- Keeps coolant mist out of a motor's terminal box.
- Box rim: flat, about 256 x 157 mm outside, with an opening of 245 x 143 mm.
- Six M4 screws on 243 x 142 mm, three along each long side. Their threaded bosses are 12 mm across and stand partly inside the opening.
- Lid: a flat aluminium sheet, 2 mm thick, 255 x 156 mm.
- The motor runs hot beneath it. Fitters open the lid for wiring and use the seal again.
- 400 a year.

The rim is only 5.5 to 7 mm wide, and the screws sit at its inner edge, so a cord or narrow strip would have to wind round every boss. A flat frame covers rim and bosses together.

Its window is 231 x 130 mm, which brings the inner edge level with the inner side of the bosses. Each screw passes a 4.5 mm hole with gasket all round it, so mist can't creep down a thread. The outside is 258 x 159 mm and shows 1.5 mm beyond the lid.

The frame is 2 mm thick and squeezed to 1.7 mm. Solid silicone won't do: that 15% would take about 0.6 MPa, or 4 N on each mm of rim, and the thin lid would bow until almost no squeeze was left midway between screws 142 mm apart. The frame must be cut from soft closed-cell silicone sponge that takes 0.02 MPa at most, or 0.13 N per mm. Counting a 50 mm strip of lid as the beam, it then bows about 0.15 mm, and half the squeeze is left midway to take up small unevenness. As drawn, though, nothing stops the lid at 1.7 mm. The sponge bears only about 17 N per screw, while an M4 screw drawn up to 1 N m pulls with over 1000 N: it would crush the sponge flat on the bosses and spoil it for the next use. Each screw needs a steel spacer round it, 7 mm across and 1.7 mm high, and the frame's holes must grow from 4.5 to 7 mm to take them. That still leaves 2.5 mm of sponge round each spacer on its boss. Silicone stays springy in the heat and doesn't set hard, so the lid can be opened again. One stroke of a steel-rule die cuts it.

The part in FreeCAD (millimetres):

```python
"""Lid gasket."""

import FreeCAD as App
import Part
from FreeCAD import Vector

LID_W = 255
LID_L = 156
LID_R = 5
LID_SCREWS = [(x, z) for x in (-121.5, 0, 121.5) for z in (-71, 71)]
GASKET = 2
CLEAR = {3: 3.4, 4: 4.5, 5: 5.5, 6: 6.6, 8: 9, 10: 11, 12: 13.5}


def rounded_plate(width, length, radius, height):
    """Plate centred on the Z axis, with rounded upright corners."""
    plate = Part.makeBox(width, length, height, Vector(-width / 2, -length / 2, 0))
    corners = [e for e in plate.Edges if abs(e.Length - height) < 1e-6]
    return plate.makeFillet(radius, corners)


gasket = rounded_plate(LID_W + 3, LID_L + 3, LID_R, GASKET)
gasket = gasket.cut(rounded_plate(LID_W - 24, LID_L - 26, LID_R, GASKET))
for x, y in LID_SCREWS:
    gasket = gasket.cut(Part.makeCylinder(CLEAR[4] / 2, GASKET, Vector(x, y, 0)))

result = gasket
Part.show(result)
```
